The mower's cutting deck hangs on an arm and a link on each side. This piece holds the front pivots of the left pair and closes their pocket in the chassis. Datum: ground under the axle's middle, x forward, y left.

Both pivots lie at x 322, y 96.5: the arm's at z 70, the link's at z 105. Both are 13 wide with eyes of 6 radius, and swing about 9° down and 8° up from level on steel pins 6 x 20. The pocket opens downward at z 58, x 311.8 to 334.4, y 85.8 to 107.2. It is 54 deep, narrows by 0.6° a side and is open to the rear for the arm and link.

A 3.9 tapping screw goes up into the chassis at (339, 94). A snagged deck loads the lower pivot with 180 N and the upper with 80 N the other way. The front bumper may strike with 200 N; its flat end is at x 347.2, y 85 to 97, from z 52 up. Wet grass; 60,000 a year.

With the pins in a loose fork, the deck can be put together on the bench and then pushed up into the chassis. The fork tapers with the pocket and keeps 0.2 clearance a side, so the pocket walls take the side loads and one screw only has to hold it in.

Two cheeks, 3.7 thick at the foot, leave 13.6 for the 13 wide arm and link, and a 2.6 web joins them at the front. Pin holes of 5.96 grip the 6 mm pins. At 180 N the 20 long pin bears on about 37 mm² of the two cheeks, roughly 5 MPa, easy for PA6-GF30.

The 3 mm foot plate covers the pocket's mouth, but for a slot under the arm. Round the screw it grows into a nose, 15 across, that ends at x 346.5. The bumper meets it after 0.7 and pushes through it into the chassis. A rim shields the screw's head. The fork draws upward from the mould; only the pin holes run across.

The model, in CadQuery:

```python
"""Left pivot cap."""

import cadquery as cq

WALL = 3
RIB_DRAFT = 0.6
CLEAR = 4.4
COVE, ROOT = WALL / 2, WALL / 4                         # radii where the walls of a moulding meet, and at the roots of its ribs and bosses
PIVOT_X = 322
ARM_Z = 70
LINK_Z = 105
ARM_Y = 96.5
ARM_W = 13
PIN_D = 6
PIVOT_FOOT, PIVOT_SCREW, PIVOT_NOSE_D = 58, (339, 94), 15

y, top = ARM_Y, LINK_Z + 6
sx, sy = PIVOT_SCREW
x0, x1 = PIVOT_X - 10, PIVOT_X + 12.2
y0, y1 = y - 10.5, y + 10.5
gap, back = ARM_W / 2 + 0.3, x1 - 2.6

plate = (
    cq.Workplane("XY", origin=(PIVOT_X + 1, y, PIVOT_FOOT - WALL))
    .rect(32, 29)
    .extrude(WALL)
    .edges("|Z")
    .fillet(4)
)
nose = (
    cq.Workplane("XY", origin=(sx, sy, PIVOT_FOOT - WALL))
    .circle(PIVOT_NOSE_D / 2)
    .extrude(WALL)
)

# a rim round the screw's head
rim = (
    cq.Workplane("XZ", origin=(sx, sy, 0))
    .polyline([
        (4.8, PIVOT_FOOT - 1),
        (7, PIVOT_FOOT - 1),
        (6.85, PIVOT_FOOT - WALL - 2.5),
        (4.95, PIVOT_FOOT - WALL - 2.5),
    ])
    .close()
    .revolve(360, (0, 0), (0, 1))
)

fork_outline = (
    cq.Sketch()
    .polygon([
        (x0, y0), (x1, y0), (x1, y1), (x0, y1),
        (x0, y + gap), (back, y + gap), (back, y - gap), (x0, y - gap),
        (x0, y0),
    ])
    .vertices()
    .fillet(COVE)
)
fork = (
    cq.Workplane("XY", origin=(0, 0, PIVOT_FOOT))
    .placeSketch(fork_outline)
    .extrude(top - PIVOT_FOOT, taper=RIB_DRAFT)
)

# the fork stands on the plate with a radius round its foot
cap = (
    plate.union(nose)
    .union(fork)
    .edges(cq.selectors.BoxSelector(
        (x0 - 0.5, y0 - 0.5, PIVOT_FOOT - 0.1),
        (x1 + 0.5, y1 + 0.5, PIVOT_FOOT + 0.1),
        boundingbox=True,
    ))
    .fillet(ROOT)
    .union(rim)
)

slot = (
    cq.Workplane("XY", origin=(PIVOT_X - 14.5, y, PIVOT_FOOT - 3))
    .slot2D(31, 11)
    .extrude(4)
)
screw_hole = (
    cq.Workplane("XY", origin=(sx, sy, PIVOT_FOOT - 3))
    .circle(CLEAR / 2)
    .extrude(4)
)
pins = (
    cq.Workplane("XZ", origin=(0, y, 0))
    .pushPoints([(PIVOT_X, ARM_Z), (PIVOT_X, LINK_Z)])
    .circle((PIN_D - 0.04) / 2)
    .extrude(15, both=True)
)

result = cap.cut(slot).cut(screw_hole).cut(pins)
```
